To set a mower's cutting height, the owner turns a 60 mm acetal cup holding the cutting motor, and this fixed part must turn that into 25 mm of lift within half a turn, because the motor's lead turns too. The cup has two 5 mm pins on each of two opposite sides, one 9.96 mm above the other, reaching out to a radius of 35 mm; midway between each pair a sprung 3 mm ball stands out 0.7 mm, to hold every 5 mm step; its spring pushes with 3 N when the ball is fully out, 0.1 mm further than that, and 7 N when it is pressed in from there by its whole stroke of 0.8 mm. The part sits on four bosses for 4.2 mm screws at a radius of 50 mm, whose tops are 1.5 mm above the middle of each pair of pins at the lowest setting, and must keep a lip seal of 80 mm outside diameter, whose top is 10 mm below the bosses, from rising; the moving unit weighs 0.6 kg and its motor reacts with up to 0.12 N m.

Two threads, one on each side, run between the cup's pairs of pins, so the cup is lifted evenly. With a lead of 72 mm, 25 mm takes 125°. Including run-outs each thread spans 149°, less than half a turn, so the two mould halves part along the threads and draw straight, with no unscrewing core.

The threads are 4.4 mm high, which leaves the pins a little play on the slope. Six upright grooves in each crest, 25° apart, catch the balls. They are needed because the thread is steep: weight and motor turn the cup back with up to 0.067 + 0.12 = 0.19 N m. As it climbs to the groove's edge, each ball pushes with about 4.2 N on a flank at 40° to its path, so the two hold 2 × 4.2 × tan 40° × 0.029 = 0.20 N m, and friction adds to that. A wall on each thread stops the pins at the lowest setting.

The bore is 72 mm, and the 2.6 mm wall reaches down to 0.5 mm above the seal and shuts it in. Four ribbed ears take the screws. PA6-GF30 is stiff and runs well against acetal.

The model, in FreeCAD:

```python
"""Height drum, about its own axis. Heights run up from the lawn, so the bosses' tops are at 96; only FORK_Z, the middle of the cup's pins, counts from the blades."""

import math
import FreeCAD as App
import Part
from FreeCAD import Vector

CUT_HEIGHT, CUT_LOW, CUT_HIGH = 35, 20, 45  # blades above the lawn: as set, lowest, highest
CLEAR = 4.6
EAR_T = 3
LEAD, DETENT_STEP = 72, 5  # two-start height thread; mm from one detent to the next
HEIGHT_RANGE = [(h - CUT_HEIGHT) * 360 / LEAD for h in (CUT_LOW, CUT_HIGH)]
CUP_D = 60
FORK_Z = 74.5
FORK_PIN = 5
DRUM_BORE, DRUM_WALL, DRUM_FOOT, DRUM_TOP, DRUM_EAR_Z, THREAD_T, THREAD_RUNOUT = 72, 2.6, 86.5, 127, 96, 4.4, 12
DRUM_SCREWS = [(50, a) for a in (45, 135, 225, 315)]  # r, angle
PLUNGER_BALL = 3
PLUNGER_STROKE = 0.8
ORIGIN, UP = Vector(0, 0, 0), Vector(0, 0, 1)


def slope(degrees):
    return math.tan(math.radians(degrees))


def outline(corners, z, grow=0.0):
    """A wire at z through the convex corners (x, y) or (x, y, radius), set out all round by grow."""
    if sum(a[0] * b[1] - a[1] * b[0] for a, b in zip(corners, [*corners[1:], corners[0]])) < 0:
        corners = corners[::-1]
    points, runs = [Vector(c[0], c[1], z) for c in corners], []
    for k, (here, corner) in enumerate(zip(points, corners)):
        come = (here - points[k - 1]).normalize()
        go = (points[(k + 1) % len(points)] - here).normalize()
        turn = come.getAngle(go)
        out = (come + go).normalize().cross(UP)
        tip = here + out * (grow / math.cos(turn / 2))
        if len(corner) < 3:
            runs.append([tip])
            continue
        r = corner[2] + grow
        back = r * math.tan(turn / 2)
        runs.append([tip - come * back, tip - out * (r / math.cos(turn / 2) - r), tip + go * back])
    edges = []
    for run, after in zip(runs, [*runs[1:], runs[0]]):
        if len(run) == 3:
            edges.append(Part.Arc(*run).toShape())
        edges.append(Part.LineSegment(run[-1], after[0]).toShape())
    return Part.Wire(edges)


def pad(corners, start, end, draft=1.0):
    """A feature with this outline at start, which narrows by the draft toward end."""
    first = outline(corners, start)
    if not draft:
        return Part.Face(first).extrude(Vector(0, 0, end - start))
    return Part.makeLoft([first, outline(corners, end, -abs(end - start) * slope(draft))], True, True)


def rib(u0, v0, u1, v1, t, start, end, draft=0.5):
    """A straight rib, t thick at start and thinner toward end."""
    a, b = Vector(u0, v0, 0), Vector(u1, v1, 0)
    n = (b - a).normalize().cross(Vector(0, 0, t / 2))
    return pad([(p.x, p.y) for p in (a + n, b + n, b - n, a - n)], start, end, draft)


def thread_band(start, end, inner, outer, below, above):
    """A band along the drum's thread between two angles, from below to above its middle line."""
    helix = Part.makeHelix(LEAD, (end - start) * LEAD / 360, (inner + outer) / 2)
    profile = Part.makePolygon([
        Vector(inner, 0, -below),
        Vector(outer, 0, -below),
        Vector(outer, 0, above),
        Vector(inner, 0, above),
        Vector(inner, 0, -below),
    ])
    band = Part.Wire(helix).makePipeShell([profile], True, True)
    band.rotate(ORIGIN, UP, start)
    band.translate(Vector(0, 0, CUT_HEIGHT + FORK_Z + start * LEAD / 360))
    return band


THREAD_FROM, THREAD_TO = HEIGHT_RANGE[0] - THREAD_RUNOUT, HEIGHT_RANGE[1] + THREAD_RUNOUT


def under_thread(outer):
    """What lies under the drum's two threads."""
    ramp = thread_band(THREAD_FROM, THREAD_TO, CUP_D / 2 - 2, outer, 50, 0)
    return [ramp, ramp.rotated(ORIGIN, UP, 180)]


def make_height_drum():
    bore, outer, crest = DRUM_BORE / 2, DRUM_BORE / 2 + DRUM_WALL, CUP_D / 2 + 0.2
    ramps = under_thread(bore + 1.5)
    foot, length = Vector(0, 0, DRUM_FOOT - 1), DRUM_TOP - DRUM_FOOT + 2
    narrowing = length * slope(0.6)
    seam = (THREAD_TO + THREAD_FROM + 180) / 2  # between the two threads

    # under the threads the bore widens downward
    wide = bore + 0.45
    lower_cone = Part.makeCone(wide, wide - narrowing, length, foot).rotated(ORIGIN, UP, seam)
    lower_room = [solid for ramp in ramps for solid in lower_cone.common(ramp).Solids]
    wide = bore + 0.4
    upper_cone = Part.makeCone(wide - narrowing, wide, length, foot).rotated(ORIGIN, UP, seam)
    upper_room = upper_cone.cut(ramps)

    thread = thread_band(THREAD_FROM, THREAD_TO, crest, bore + 1.2, THREAD_T / 2, THREAD_T / 2)
    apex = CUP_D / 2 + PLUNGER_STROKE - 0.1 - PLUNGER_BALL / 2 + PLUNGER_BALL / 2 / math.sin(math.radians(50))
    detent = pad([(apex, 0), (apex - 2, 2 * slope(50)), (apex - 2, -2 * slope(50))], DRUM_FOOT, DRUM_TOP, 0)
    for height in range(CUT_LOW, CUT_HIGH + 1, DETENT_STEP):  # detents
        thread = thread.cut(detent.rotated(ORIGIN, UP, (height - CUT_HEIGHT) * 360 / LEAD))
    # the stop at the lowest cut
    near, far = -FORK_PIN / 2, -FORK_PIN / 2 - 3
    wall = pad([(crest, near), (bore + 1, near), (bore + 1, far), (crest, far)], CUT_LOW + FORK_Z, CUT_LOW + FORK_Z + 8, 0.6)
    thread = thread.fuse(wall.rotated(ORIGIN, UP, HEIGHT_RANGE[0]))

    profile = Part.makePolygon([
        Vector(0, 0, DRUM_FOOT),
        Vector(outer + 0.3, 0, DRUM_FOOT),
        Vector(outer + 0.45, 0, DRUM_EAR_Z),
        Vector(outer + 0.1, 0, DRUM_TOP),
        Vector(0, 0, DRUM_TOP),
        Vector(0, 0, DRUM_FOOT),
    ])
    drum = Part.Face(profile).revolve(ORIGIN, UP, 360)
    ears, holes = [], []
    for r, a in DRUM_SCREWS:
        ear = [pad([(bore - 3, 11), (r + 6, 6, 4.5), (r + 6, -6, 4.5), (bore - 3, -11)], DRUM_EAR_Z, DRUM_EAR_Z + EAR_T)]
        ear += [rib(bore - 1, v * 1.3, r - 2, v, 2, DRUM_EAR_Z + 1, DRUM_EAR_Z + 10) for v in (-6.2, 6.2)]
        ears += [s.rotated(ORIGIN, UP, a) for s in ear]
        hole = Part.makeCylinder(CLEAR / 2, EAR_T, Vector(r, 0, DRUM_EAR_Z))
        holes.append(hole.rotated(ORIGIN, UP, a))
    drum = drum.fuse(ears)
    drum = drum.cut([*upper_room.Solids, *lower_room])
    drum = drum.fuse([thread, thread.rotated(ORIGIN, UP, 180)])
    return drum.cut(holes).removeSplitter()


result = make_height_drum()
Part.show(result)
```
